An 80 A breaker needs 300,000 bridging arms a year, each carrying current between two contacts and turning inside a slotted rotor 26.2 mm across. With the 3 mm pivot pin as datum and the arm along x, the arm holds 6 x 3.4 x 1.5 mm contact tips centred at x = ±18, their faces at z = -5 on the left and z = 5 on the right; 4.6 mm springs press it with about 23 N at (-6, 2.2) and (6, -2.2) and are slid in from the ends after the arm is in place. The rotor's slot narrows to 3.9 mm and stops the arm's contact side 5 mm from the axis beyond x = ±8.5, both tips must press alike despite wear, a fault throws the arm 27° back in its rotor, where it must stop, and nothing may reach beyond 22.5 mm from the axis.

Copper ETP carries the current, and a flat arm can be blanked in one stroke. At 3.42 mm thick it clears the narrowest part of the slot by about 0.2 mm a side. The arm is 42 mm long and 10 mm deep in the middle. Its weakest section runs from one spring notch through the pivot slot to the other: 2 x 2.4 x 3.42 = 16.4 mm2, or 4.9 A/mm2 at 80 A.

The pivot hole is a slot, 3.2 x 3.7 mm. The arm can therefore shift 0.35 mm either way, and the springs share their force between both tips as they wear.

Each spring sits in a notch with its floor 2.2 mm from the axis. A ramp outside the notch lets the spring slide in from the end. The hump beyond the ramp meets the rotor's rim when a fault throws the arm back, and so ends its travel. The tip seats lie 3.5 mm from the axis, which puts the 1.5 mm tips' faces at 5 mm.

The model, in FreeCAD:

```python
"""Moving arm. Each spring slides down a ramp into its notch. Blown open, the arm stops with its humps on the rotor's rim."""

import math

import FreeCAD as App
import Part
from FreeCAD import Vector

DRIVE_D = 3
TIP_T = 1.5
ARM_X = 21
ARM_Z = 5
ARM_T = 3.42
SPRING_X = 6
SPRING_Z = (2.2, 10)


def outline(*corners):
    """A face in the side view from corners: (x, z) or (x, z, radius)."""
    points = [Vector(c[0], 0, c[1]) for c in corners]
    starts, ends, edges = [], [], []
    for i, corner in enumerate(corners):
        p = points[i]
        if len(corner) < 3:
            starts.append(p)
            ends.append(p)
            continue
        radius = corner[2]
        back = (points[i - 1] - p).normalize()
        ahead = (points[(i + 1) % len(points)] - p).normalize()
        half_angle = back.getAngle(ahead) / 2
        reach = radius / math.tan(half_angle)
        middle = p + (back + ahead).normalize() * (radius / math.sin(half_angle) - radius)
        starts.append(p + back * reach)
        ends.append(p + ahead * reach)
        edges.append((i, Part.Arc(starts[i], middle, ends[i]).toShape()))
    arcs = dict(edges)
    path = []
    for i in range(len(points)):
        if i in arcs:
            path.append(arcs[i])
        path.append(Part.LineSegment(ends[i], starts[(i + 1) % len(points)]).toShape())
    return Part.Face(Part.Wire(path))


def slab(face, thickness):
    return face.translated(Vector(0, -thickness / 2, 0)).extrude(Vector(0, thickness, 0))


near, far, seat = 2.5 - SPRING_X, -2.6 - SPRING_X, SPRING_Z[0]
half = [(near + 0.5, ARM_Z, 0.8), (near, seat), (-SPRING_X, seat), (far, seat - 0.7, 0.8), (-11.6, ARM_Z, 0.8), (-13.5, ARM_Z, 3), (-ARM_X, 2, 2),
        (-ARM_X, TIP_T - ARM_Z), (-14.5, TIP_T - ARM_Z, 1), (-12.5, -ARM_Z, 1)]
arm = slab(outline(*half, *[(-x, -z, *radius) for x, z, *radius in half]), ARM_T)

# the arm floats on its pin, so that both tips bear alike
slot_r = (DRIVE_D + 0.2) / 2
slot_z = (DRIVE_D + 0.7) / 2 - slot_r
slot = Part.Wire([
    Part.Arc(Vector(slot_r, 0, slot_z), Vector(0, 0, slot_z + slot_r), Vector(-slot_r, 0, slot_z)).toShape(),
    Part.LineSegment(Vector(-slot_r, 0, slot_z), Vector(-slot_r, 0, -slot_z)).toShape(),
    Part.Arc(Vector(-slot_r, 0, -slot_z), Vector(0, 0, -slot_z - slot_r), Vector(slot_r, 0, -slot_z)).toShape(),
    Part.LineSegment(Vector(slot_r, 0, -slot_z), Vector(slot_r, 0, slot_z)).toShape(),
])
arm = arm.cut(slab(Part.Face(slot), 2 * ARM_T))

result = arm
Part.show(result)
```
